Receives a 2.4 GHz handset for a small flying toy, at 25 m or more.

- Stands in a 0.7 mm plated hole in a board 0.8 mm thick, and is soldered there. Datum: the board's top, with x across the craft from its centre line. The hole is at x 13.6.
- Over the board is a closed foam pocket. Its roof is 18.3 mm up as far as x 11, then slopes down to 11 mm at x 20. The far side mirrors this.
- Radio waves pass the foam freely. Motor leads lie low on the board and disturb reception.
- Vibration from four motors; no coaxial connector, for cost.
- 100,000 a year.

A quarter wave at 2.4 GHz is 300 / 2.4 / 4 = 31 mm, and a plain wire of that length over the board's ground does the job for almost nothing. Upright it would go through the roof, so it is bent once.

The wire rises 16.8 mm, turns through a 1.5 mm radius and runs level, 14.8 mm from the upright's line. Along the curve that makes 31 mm above the board. The level part lies high in the pocket, away from the motor leads. Turned toward the middle of the craft, the bend presses about 0.2 mm into the sloping foam roof, which steadies it against vibration.

Copper of 0.5 mm holds its shape, solders directly and drops into the 0.7 mm hole. A 1.6 mm tail passes the board and leaves 0.8 mm below for the solder. It is fed, bent and cut on a wire bender.

The part in build123d (millimetres):

```python
"""Antenna. z = 0 is the top of the board, and x = y = 0 the middle of its hole.

The level part is drawn toward -y; on the craft it is turned 45 degrees from there toward the centre line.
"""

from build123d import *

ANTENNA_D = 0.5
ANTENNA_TAIL = 1.6
ANTENNA_RISE = 16.8
ANTENNA_RUN = 14.8
ANTENNA_BEND_R = 1.5

with BuildPart() as antenna:
    with BuildLine():
        FilletPolyline((0, 0, -ANTENNA_TAIL), (0, 0, ANTENNA_RISE), (0, -ANTENNA_RUN, ANTENNA_RISE), radius=ANTENNA_BEND_R)
    with BuildSketch(Plane.XY.offset(-ANTENNA_TAIL)):
        Circle(ANTENNA_D / 2)
    sweep()

result = antenna.part
```
